Design the housing that hangs on a robot's forearm tip, carries the flange drive and is held level by a rod. Keep it light. Datum: the pivot axis, y along it, x toward the column, z up.

- Forearm tip: 60 wide, radius 37, swinging from 24° above level to 105° below.
- Two bearings, 47 × 12, outer faces at y ±50; 5 mm lip seals inboard. Caps of 74 have 2 mm spigots, shims included, and six M5 on 61.
- Vertical drive axis at x −140. Motor face z −18: spigot 50, four M5 on 70. Gear face z −73: spigot 72, twelve M3 on 88, ring 96.
- Rod pin at x −151, z 120: 20 mm press seat 18 long, shoulder at y 116, M8 thread in its inner end. The rod runs parallel to the forearm, its axis at y 134.
- Guard and bracket at y −57: M5 at x −161 and −123, z −27 and −47.

Loads: 450 N down on the drive axis, 96 N m about it, 1.3 kN along the rod, at 24° above level. Oil mist; 400 a year.

The housing joins a fork, a drive seat and an offset lever, and it must be light. At 400 a year that suits a sand casting in A356-T6, with cores for the fork's gap and the drive seat.

The gap is 66 wide, which leaves 3 on each side of the forearm tip. One 47 mm bore runs straight through both ears, so the two bearings share an axis. The ears narrow with the draft to a radius of 37.3 at their faces, just over the caps' 37.

The drive body is 106 across, which leaves metal outside the M3 circle. The motor's 50 mm bore and the gear's 72 mm bore meet inside it on one axis.

A horn leans outward from the body to the rod's side. Its pin seat is 19 deep and keeps a 6 mm floor with a 9 mm hole. A bolt through that hole pulls the pin's shoulder onto its face, so the aluminium bore doesn't take the rod's bending alone.

CAD program (build123d, mm):

```python
"""Wrist housing."""

import math
from functools import cache
from typing import NamedTuple
from build123d import *

WRIST_OUT = 140
FRONT_LEVER = (-151, 120)
LEVER_NEAR = 92
LEVER_FAR = 116
DRAFT, STOCK = 1.5, 3
BLEND = 4
LEAD = 0.8  # lead-in chamfer of seats and spigots
PITCH = {2: 0.4, 3: 0.5, 4: 0.7, 5: 0.8, 6: 1, 8: 1.25, 10: 1.5, 12: 1.75}
CLEAR = {2: 2.4, 3: 3.4, 4: 4.5, 5: 5.5, 6: 6.6, 8: 9, 10: 11}
DRILL_POINT = 140


class Bolts(NamedTuple):
    """A bolt circle."""
    m: float
    count: int
    d: float
    start: float = 0

    @property
    def points(self):
        return [polar(self.d / 2, self.start + 360 * k / self.count) for k in range(self.count)]


class Servo(NamedTuple):
    """A housed AC servo motor with brake and encoder, by its catalogue sizes."""
    frame: float
    length: float
    cap: float
    cap_length: float
    flange: float
    spigot: float
    bolts: Bolts
    shaft: float
    shaft_length: float
    key: float
    end_thread: int


SMALL_SERVO = Servo(60, 112, 58, 22, 6, 50, Bolts(5, 4, 70, 45), 14, 30, 5, 4)
WRIST_R, WRIST_TOP, WRIST_BOTTOM, EAR_R, EAR_IN, EAR_OUT, WRIST_PAD = 53, -18, -73, 39, 33, 52, 57
PIVOT_BEARING = (25, 47, 12)
CAP_BOLTS = Bolts(5, 6, 61, 30)
GUARD_SCREWS, BRACKET_SCREWS = [(-161, -27), (-161, -47)], [(-123, -27), (-123, -47)]
J4_SPIGOT = 72
J4_BOLTS = Bolts(3, 12, 88, 15)
PIN_D = 20
PIN_SUNK = 18
PIN_BACK = LEVER_NEAR - 1


def polar(r, angle):
    return r * math.cos(math.radians(angle)), r * math.sin(math.radians(angle))


def up(z, x=0, y=0):
    return Plane((x, y, z), (1, 0, 0), (0, 0, 1))


def down(z, x=0, y=0):
    return Plane((x, y, z), (1, 0, 0), (0, 0, -1))


def near(y, x=0, z=0):
    """A face that looks toward -y; its own axes are x and z."""
    return Plane((x, y, z), (1, 0, 0), (0, -1, 0))


def far(y, x=0, z=0):
    """A face that looks toward +y; its own axes are x and -z."""
    return Plane((x, y, z), (1, 0, 0), (0, 1, 0))


def rear(x, y=0, z=0):
    return Plane((x, y, z), (0, 1, 0), (1, 0, 0))


class Seat(NamedTuple):
    """A milled recess under a face: round (size is its diameter) or oblong. With no depth it is a spot face."""
    name: str
    face: Plane
    size: float | tuple
    depth: float = 0
    lead: float = 0
    fit: bool = False
    cored: float = 0  # the diameter that is open before this cut
    over: float = STOCK + 1  # how high the metal may stand above the face
    ledge: float = 0  # the diameter that is open under a cast ledge at the floor


class Holes(NamedTuple):
    """Like holes in one face: "drill", "tap" or "ream". sink is a counterbore's diameter and depth."""
    name: str
    face: Plane
    points: list
    kind: str
    d: float
    depth: float
    through: bool = False
    sink: tuple = ()
    fine: float = 0
    drilled: float = 0  # a tap drill that runs on as a passage
    countersink: float = 0

    @property
    def pitch(self):
        return self.fine or PITCH[self.d]

    @property
    def pilot(self):
        """The drill's diameter, and the depth to which it is full."""
        if self.kind == "tap":
            return round(self.d - self.pitch + 0.01, 1), self.drilled or self.depth + (0 if self.through else 3 * self.pitch)
        if self.kind == "ream":
            return self.d - 0.2, self.depth + (0 if self.through else 1.5)
        return self.d, self.depth

    def places(self, lift=0):
        """Where the heads of the screws bear."""
        return [self.face.location * Pos(x, y, lift - (self.sink[1] if self.sink else 0)) for x, y in self.points]


class Pass(NamedTuple):
    """A straight pass of an end mill along the x of its floor: a groove, or a flat on an upright wall."""
    name: str
    face: Plane
    run: float
    cutter: float
    over: float  # how high the metal may stand above the floor


def tapped(name, face, bolts, depth, **more):
    return Holes(name, face, bolts.points, "tap", bolts.m, depth, **more)


def outline(nodes, plane=Plane.XY):
    """A closed outline, counter-clockwise. A node is a corner (x, y), a rounded corner (x, y, r) or a hub (x, y, r, HUB)."""
    radii = [n[2] if len(n) == 4 else 0 for n in nodes]
    runs = []
    for k, node in enumerate(nodes):
        j = (k + 1) % len(nodes)
        a, b = Vector(node[:2]), Vector(nodes[j][:2])
        out = (b - a).normalized().rotate(Axis.Z, math.degrees(math.asin((radii[k] - radii[j]) / (b - a).length)) - 90)
        runs.append([a + out * radii[k], b + out * radii[j]])
    ways = [(b - a).normalized() for a, b in runs]
    for k, node in enumerate(nodes):
        if len(node) == 3:
            back = node[2] * math.tan(math.radians(ways[k - 1].get_angle(ways[k])) / 2)
            runs[k - 1][1] -= ways[k - 1] * back
            runs[k][0] += ways[k] * back
    edges = []
    for k, node in enumerate(nodes):
        if len(node) > 2:
            edges.append(Edge.make_tangent_arc(runs[k - 1][1], ways[k - 1], runs[k][0]))
        edges.append(Edge.make_line(*runs[k]))
    return plane * Face(Wire(edges))


HUB = "hub"


def disc(r, x=0, y=0):
    return Face(Wire.make_circle(r, Plane((x, y, 0))))


def oblong(wide, high, r, x=0, y=0):
    return outline([(x + i * wide / 2, y + j * high / 2, r) for i, j in ((-1, -1), (1, -1), (1, 1), (-1, 1))])


def slot(length, wide, x=0, y=0):
    return outline([(x - (length - wide) / 2, y, wide / 2, HUB), (x + (length - wide) / 2, y, wide / 2, HUB)])


def round_body(section, plane=Plane.XY):
    """A half section of (r, height) corners, turned about the plane's axis."""
    return plane * Solid.revolve(outline(section, Plane.XZ), 360, Axis.Z)


def prism(face, plane, length):
    return Solid.extrude(plane * face, plane.z_dir * length)


def tapered(face, plane, length, draft=DRAFT):
    """A face drawn out from a plane, narrowing by the draft."""
    with BuildPart() as drawn:
        extrude(face if face.normal_at().Z > 0 else -face, length, taper=draft)
    return plane * drawn.part.solid()


def drafted(face, parting, y_near, y_far, draft=DRAFT):
    """An outline in x and z, drawn out to both sides of a parting plane that lies across y."""
    halves = [tapered(face, near(parting), parting - y_near, draft), tapered(face.mirror(Plane.XZ), far(parting), y_far - parting, draft)]
    return halves[0].fuse(halves[1]).solid()


def boss(face, parting, y_near, y_far, edge):
    """A drafted boss or lug with flat ends and rounded rims."""
    with BuildPart() as body:
        add(drafted(face, parting, y_near, y_far))
        ends = body.faces().sort_by(Axis.Y)
        fillet(ends[0].edges() + ends[-1].edges(), edge)
    return body.part.solid()


def mound(face, plane, height, edge, draft=3):
    """A drafted pad that stands on a plane, its top edge rounded."""
    with BuildPart() as body:
        add(tapered(face, plane, height, draft))
        fillet(body.faces().sort_by(Axis(plane.origin, plane.z_dir))[-1].edges(), edge)
    return body.part.solid()


def cutters(cut):
    """The metal that a seat, a pass or a set of holes takes away."""
    if isinstance(cut, Pass):
        return [prism(slot(cut.run + cut.cutter, cut.cutter), cut.face, cut.over)]
    if isinstance(cut, Seat):
        if isinstance(cut.size, tuple):
            return [prism(oblong(*cut.size, 10), cut.face.offset(-cut.depth), cut.depth + cut.over)]
        r = cut.size / 2
        mouth = [(r, -cut.lead), (r + cut.lead, 0), (r + cut.lead, 0.05), (0, 0.05)] if cut.lead else [(r, cut.over), (0, cut.over)]
        return [round_body([(0, -cut.depth), (r, -cut.depth), *mouth], cut.face)]
    r, (drill, deep) = cut.d / 2, cut.pilot
    tip = deep + drill / 2 / math.tan(math.radians(DRILL_POINT / 2))
    if cut.through:
        section = [(0, -cut.depth - 1), (r, -cut.depth - 1)]
    else:
        section = [(0, -tip), (drill / 2, -deep)] + ([(drill / 2, -cut.depth), (r, -cut.depth)] if drill < cut.d else [])
    top = max(cut.sink[0] if cut.sink else cut.d, cut.countersink) / 2
    mouth = [(r, -cut.sink[1]), (top, -cut.sink[1])] if cut.sink else [(r, r - top)] if cut.countersink else []
    section += mouth + [(top + 2 * bool(cut.countersink), 2), (0, 2)]
    hole = round_body(section)
    return [cut.face.location * Pos(x, y) * hole for x, y in cut.points]


def machine(cuts):
    """Cuts seats, passes and holes into the part that is being built."""
    for kind in (Seat, Pass, Holes):
        if tools := [tool for cut in cuts if isinstance(cut, kind) for tool in cutters(cut)]:
            add(tools, mode=Mode.SUBTRACT)


def pin_seat(x, z):
    return [Seat("face for the rod pin", far(LEVER_FAR, x, z), 58), Seat("seat of the rod pin", far(LEVER_FAR, x, z), PIN_D, PIN_SUNK + 1, LEAD, True)]


def bolted_pin_seat(x, z):
    """In aluminium a bolt from the near side draws the pin's collar onto its face."""
    back = near(PIN_BACK, x, z)
    return [*pin_seat(x, z), Seat("face for the pin's washer", back, 36), Holes("pin bolt", back, [(0, 0)], "drill", CLEAR[8], LEVER_FAR - PIN_SUNK - PIN_BACK, True)]


def pin_pads(x, z):
    return [tapered(disc(18), far(LEVER_FAR - 4, x, z), 4 + STOCK, 3), tapered(disc(15.5), near(PIN_BACK + 4, x, z), 4 + STOCK, 3)]


J4_MOTOR_FACE, J4_UNIT_FACE = up(WRIST_TOP, -WRIST_OUT), down(WRIST_BOTTOM, -WRIST_OUT)
WRIST_CUTS = [
    Seat("near ear", near(-EAR_OUT), 2 * EAR_R + 2),
    Seat("far ear", far(EAR_OUT), 2 * EAR_R + 2),
    Seat("both bearing seats, in line", near(-EAR_OUT), PIVOT_BEARING[1], 2 * EAR_OUT + 1, LEAD, True),
    Seat("near pads", near(-WRIST_PAD, -136, -38), (84, 52)),
    *bolted_pin_seat(*FRONT_LEVER),
    Seat("J4 motor face", J4_MOTOR_FACE, 91, cored=40),
    Seat("J4 motor pilot", J4_MOTOR_FACE, SMALL_SERVO.spigot, 20, LEAD, True, 40),
    Seat("face for the J4 unit", J4_UNIT_FACE, 2 * WRIST_R + 6, cored=62, over=STOCK + 3),
    Seat("pilot for the J4 unit", J4_UNIT_FACE, J4_SPIGOT, 36, LEAD, True, 64, ledge=40),
    tapped("near cap screws", near(-EAR_OUT), CAP_BOLTS, 13),
    tapped("far cap screws", far(EAR_OUT), CAP_BOLTS, 13),
    GUARD_HOLES := Holes("guard screws", near(-WRIST_PAD), GUARD_SCREWS, "tap", 5, 11),
    BRACKET_HOLES := Holes("bracket screws", near(-WRIST_PAD), BRACKET_SCREWS, "tap", 5, 11),
    J4_MOTOR_HOLES := tapped("J4 motor screws", J4_MOTOR_FACE, SMALL_SERVO.bolts, 12),
    tapped("J4 unit screws", J4_UNIT_FACE, J4_BOLTS, 12),
]


@cache
def wrist_outside():
    hx, hz = FRONT_LEVER
    fork = outline([(0, 0, EAR_R, HUB), (-74, WRIST_TOP - 1, 20), (-WRIST_OUT, WRIST_TOP - 1, 7), (-WRIST_OUT, -62, 7), (-70, -64, 60)])
    horn = outline([(hx, hz, 22, HUB), (-180, 20, 200), (-178, -70, 12), (-98, -70, 12), (-116, 20, 100)])
    lean = outline([(30, -64), (44, -64, 10), (LEVER_FAR - 1, 42, 60), (LEVER_FAR - 1, 160), (LEVER_NEAR, 160), (LEVER_NEAR, 50, 40), (44, -22), (30, -22)])
    with BuildPart() as blade:
        add(tapered(horn.mirror(Plane.XZ), far(20), LEVER_FAR, 1))
        add(prism(lean, rear(-250), 200), mode=Mode.INTERSECT)
        flanks = [f for f in blade.faces() if abs(f.normal_at().Y) > 0.5 and f.center().Z > -55 and f.center().Y > 45]
        fillet([e for f in flanks for e in f.edges() if sum(e in g.edges() for g in flanks) == 1 and e.bounding_box().size.Z > 1], 3.5)
    with BuildPart() as wrist:
        add(boss(fork, 0, 1 - EAR_OUT, EAR_OUT - 1, 5))
        add(round_body([(0, WRIST_BOTTOM - 7), (WRIST_R, WRIST_BOTTOM - 2), (WRIST_R + 2, WRIST_TOP - 0.5, 2), (46, WRIST_TOP + 2), (0, WRIST_TOP + 3.5)], up(0, -WRIST_OUT)))
        fillet(wrist.edges(Select.NEW), BLEND)
        for plane in (near(-10), far(10)):
            add(tapered(disc(EAR_R - 1), plane, EAR_OUT + STOCK - 10, 1))
        add(mound(slot(38, 18).rotate(Axis.Z, 90).translate((GUARD_SCREWS[0][0], -38)), near(-40), WRIST_PAD + STOCK - 40, 1.5, 1.5))
        fillet(wrist.edges(Select.NEW), BLEND)
        add(mound(oblong(38, 38, 6, -116, -38), near(-40), WRIST_PAD + STOCK - 40, 1.5, 1.5))
        add(blade.part)
        add(pin_pads(hx, hz))
    return wrist.part


@cache
def wrist_cores():
    """The gap of the fork, and the room for the J4 unit."""
    wide, narrow = J4_SPIGOT / 2 - STOCK, SMALL_SERVO.spigot / 2 - STOCK
    return prism(oblong(110, 2 * EAR_IN, 6, 7), up(-80), 140), round_body([(0, -95), (wide, -95), (wide, -40, 1), (narrow, -40, 3), (narrow, 0), (0, 0)], up(0, -WRIST_OUT))


with BuildPart() as wrist:
    add(wrist_outside())
    add(wrist_cores(), mode=Mode.SUBTRACT)
    machine(WRIST_CUTS)

result = wrist.part
```
